- Carries the two folding blades of a drone propeller on its motor.
- Datum: the motor's flat top, on the rotor's axis.
- Motor: a 16 mm pilot, 3 mm high, and four M3 threads on a 22 mm square.
- Blade pivots: two upright pins, 31 mm either side of the axis, 10.03 mm where they are pressed in from below, with heads 13 mm across and 1 mm thick that must not touch the motor.
- Each blade's root is 16 mm in radius and 12 mm thick. With washers and a squeezed spring it needs 13.9 mm of height, and it swings over 90 degrees both ways from straight.
- A flat plate, clamped on top by the same four screws, holds the pins' upper ends.
- Loads: each blade pulls 3 kN outward at 4,600 rpm, about half of it on this part; 5.5 N m of torque.
- 2,400 a year, outdoors.

Pivots, pilot and screws have to agree closely or the propeller shakes, so the hub is milled from 7075 and the pivot bores are reamed.

The base is 5.5 mm thick and 88 mm long, 32 mm wide in the middle and 26 mm at its rounded ends. Beside a pivot about 84 mm² of metal is left, so 1.5 kN gives 18 MPa on average. Counterbores, 13.5 mm wide and 1.1 mm deep, sink the pins' heads below the seat.

In the middle two posts rise 13.9 mm above the base and set the blades' gap for the top plate. Their outer faces are 14.5 mm from the axis, which leaves 0.5 mm beside a turning blade root. The four screws pass through the posts, so they clamp solid metal and don't pinch the blades. A 13 mm channel between the posts takes out material that carries nothing.

The part in FreeCAD (millimetres):

```python
"""Hub."""

import FreeCAD as App
import Part
from FreeCAD import Vector

PIVOT_R = 31  # rotor axis to blade pivot
PILOT_D = 16
HUB_SCREWS = [(sx * 11, sy * 11) for sx in (1, -1) for sy in (1, -1)]  # M3 on a 31 mm circle
HUB_W, HUB_END_R, HUB_T, HUB_BLOCK = 32, 13, 5.5, 29
HUB_CHANNEL = 13
BLADE_ROOT_T = 12
BUSH_D, WASHER_T, SPRING_GAP = 10, 0.5, 0.9  # a disc spring presses each blade with 190 N, for 0.6 N m of friction
HUB_GAP = BLADE_ROOT_T + 2 * WASHER_T + SPRING_GAP
BUSH_SEAT = (13.5, 1.1)


def hub_outline():
    """Corners of the straight sides; a half circle closes each end."""
    return [(PIVOT_R, HUB_END_R), (HUB_BLOCK / 2, HUB_W / 2), (-HUB_BLOCK / 2, HUB_W / 2), (-PIVOT_R, HUB_END_R), (-PIVOT_R, -HUB_END_R), (-HUB_BLOCK / 2, -HUB_W / 2), (HUB_BLOCK / 2, -HUB_W / 2), (PIVOT_R, -HUB_END_R)]


def hub_sketch():
    pts = [Vector(x, y, 0) for x, y in hub_outline()]
    left_end = Part.Arc(pts[3], Vector(-PIVOT_R - HUB_END_R, 0, 0), pts[4]).toShape()
    right_end = Part.Arc(pts[7], Vector(PIVOT_R + HUB_END_R, 0, 0), pts[0]).toShape()
    edges = Part.makePolygon(pts[:4]).Edges + [left_end] + Part.makePolygon(pts[4:]).Edges + [right_end]
    return Part.Face(Part.Wire(edges))


height = HUB_T + HUB_GAP
part = hub_sketch().extrude(Vector(0, 0, height))

# room for the blade roots, and the channel between the blocks
for x in (HUB_BLOCK / 2, -HUB_BLOCK / 2 - 40):
    part = part.cut(Part.makeBox(40, 40, HUB_GAP + 1, Vector(x, -20, HUB_T)))
part = part.cut(Part.makeBox(HUB_CHANNEL, 40, HUB_GAP + 1, Vector(-HUB_CHANNEL / 2, -20, HUB_T)))

# pilot and screw holes
part = part.cut(Part.makeCylinder(PILOT_D / 2, height + 2, Vector(0, 0, -1)))
for x, y in HUB_SCREWS:
    part = part.cut(Part.makeCylinder(1.7, height + 2, Vector(x, y, -1)))

# pivot bushes and their seats
for x in (PIVOT_R, -PIVOT_R):
    part = part.cut(Part.makeCylinder(BUSH_D / 2, height + 2, Vector(x, 0, -1)))
    part = part.cut(Part.makeCylinder(BUSH_SEAT[0] / 2, BUSH_SEAT[1], Vector(x, 0, 0)))

result = part.removeSplitter()
Part.show(result)
```
